We need an axle for an idler wheel on a small robot, 40,000 a year. It is screwed in from outside with a 3 mm hexagon key.

Measured from the washer's outer face, inward: M3 washer to 0.5 mm, ABS wall to 2.4 mm with a 3.2 mm slot in it, M3 nut to 4.8 mm, then free room to 7.0 mm. The slot is open below, so the wall stands only 0.15 N m of tightening.

Outward: the wheel's plastic hub is 7.8 mm long with a 5.0 mm bore. Past it is a well 7.5 mm across and 3.0 mm deep. The wheel must turn freely, with 0.2 to 0.5 mm of end play, however well the bolt is tightened.

The track's two runs pull with up to 8.7 N each, 5.4 mm out from the washer. Falls of 750 mm will be tested on the robot.

Free running must not depend on the tightening, so a shoulder clamps against the washer and the wheel turns on it. The shoulder is 8.2 mm long for a 7.8 mm hub, which leaves 0.4 mm, and 4.8 mm in diameter for 0.2 mm of play in the bore.

The M3 shank is 5.5 mm long and ends 0.7 mm past the nut. The track's two runs bend it with 2 x 8.7 x 7.8 = 136 N mm at the nut's face, about 100 MPa at a 2.4 mm thread root, even with no help from the clamp.

The head is 7 mm across, to turn inside the well, and 3 mm high. Its socket is 3.05 mm across flats and 1.8 mm deep.

At this volume I cold form it from C10C steel, roll the thread and plate it with zinc. The thread stops 0.8 mm short of the shoulder, where the rolls can't reach.

The model, in CadQuery:

```python
"""Shoulder bolt."""

import math

import cadquery as cq

THREAD_D = 3
THREAD_L = 5.5
SHOULDER_D, SHOULDER_L, HEAD_D, HEAD_H, SOCKET_AF, SOCKET_DEPTH = 4.8, 8.2, 7, 3, 3.05, 1.8  # for a 3 mm ISO 2936 key


def bolt_profile(shank):
    """Half the bolt's section as (r, z); the shoulder ends on z = 0."""
    r, top = shank / 2, SHOULDER_L + HEAD_H
    return [(0, -THREAD_L), (r - 0.2, -THREAD_L), (r, 0.3 - THREAD_L), (r, 0), (SHOULDER_D / 2, 0), (SHOULDER_D / 2, SHOULDER_L),
            (HEAD_D / 2 - 0.2, SHOULDER_L), (HEAD_D / 2, SHOULDER_L + 0.2), (HEAD_D / 2, top - 0.4), (HEAD_D / 2 - 0.4, top), (0, top)]


socket = (
    cq.Workplane("XY", origin=(0, 0, SHOULDER_L + HEAD_H))
    .polygon(6, SOCKET_AF / math.cos(math.pi / 6))
    .extrude(-SOCKET_DEPTH)
)

bolt = (
    cq.Workplane("XZ")
    .polyline(bolt_profile(THREAD_D))
    .close()
    .revolve(360, (0, 0, 0), (0, 1, 0))
    .cut(socket)
)

result = bolt
```
